A track unit has two side plates that each carry one bearing of the same shaft. Pairs of these posts, 84 mm apart, must hold the plates parallel and their bearing seats in line.

- Distance between the plates' facing sides: 35 mm.
- Plates: 3 mm and 2.5 mm thick, each with a reamed 5.6 mm H7 hole on the post's axis.
- The post is fixed from the plates' outer sides, through those same holes. The plates must come off and return to the same place.
- Load: up to 96 N across the post, if the loaded rover rests on one outer plate.
- Space: moving parts stay 25 mm from the post's axis.
- Damp, gritty surroundings.
- 240 a year.

Position has to come from a close fit, because screws in clearance holes would let the plates shift. I turn the post from 6061 bar with a 5.58 mm spigot at each end, 0.02 mm under the hole.

Each spigot is 2 mm long, shorter than either plate, so the screw head clamps the plate and does not bottom on the spigot. The lead-in at its end leaves 1.7 mm to bear on the hole, so at 96 N the contact pressure is 96 / (5.58 x 1.7) = 10.1 MPa, which is little for aluminium.

The 10 mm body gives square shoulders 35 mm apart, which set the plates' spacing. Overall length is 39 mm.

M4 threads run 11 mm deep from both ends. An M4 leaves a 0.8 mm wall in the spigot; an M5 would leave 0.3 mm. About 9 mm of solid bar remains between the drilled holes. All outer edges have a 0.3 mm lead-in, so the plates slip on by hand.

CAD program (build123d, mm):

```python
"""Locating post."""

import math
from build123d import *

M3 = 3
M4 = 4
CORE = {M3: 2.5, M4: 3.3}  # tap drills
LEAD_IN = 0.4
PILOT_PLAY = 0.02  # of the spigots that put both bearings of a drive wheel on one axis
BELT_W = 41
PLATE_T = 3
TRACK_GAP = BELT_W - 2 * PLATE_T  # between the two plates
POST_D = 10
POST_THREAD = 11
POST_SPIGOT_L = 2
LOCATING_HOLE = 5.6


def corners(sketch, hollow):
    """The hollow, or else the proud, corners of a sketch."""
    face, found = sketch.faces()[0], []
    for vertex in face.vertices():
        around = [Vector(vertex) + Vector(0.05, 0).rotate(Axis.Z, 7 + 15 * k) for k in range(24)]
        filled = sum(face.is_inside(p) for p in around)
        if filled > 13 if hollow else filled < 11:
            found.append(vertex)
    return found


def turned(*points, lead_in=LEAD_IN):
    """Half section through (radius, height) points, with a lead-in on every proud edge."""
    with BuildSketch(Plane.XZ) as section:
        Polygon(*points, align=None)
        if lead_in:
            chamfer([v for v in corners(section.sketch_local, hollow=False) if v.X > 0.01], lead_in)
    return section.sketch


def drill_point(diameter):
    return diameter / 2 / math.tan(math.radians(59))


shoulder = TRACK_GAP / 2
end_d = LOCATING_HOLE - PILOT_PLAY
end_l = POST_SPIGOT_L

core, deep, end = CORE[M4] / 2, POST_THREAD + 3, shoulder + end_l
side = [(POST_D / 2, shoulder), (end_d / 2, shoulder), (end_d / 2, end), (0, end)]
hole = [(0, 0), (M4 / 2, 0), (M4 / 2, POST_THREAD), (core, POST_THREAD), (core, deep), (0, deep + drill_point(CORE[M4]))]
with BuildPart() as post:
    revolve(turned(*[(r, -z) for r, z in side[::-1]], *side, lead_in=0.3), Axis.Z)
    for way in (-1, 1):
        revolve(turned(*[(r, way * (end - z)) for r, z in hole], lead_in=0), Axis.Z, mode=Mode.SUBTRACT)

result = post.part
```
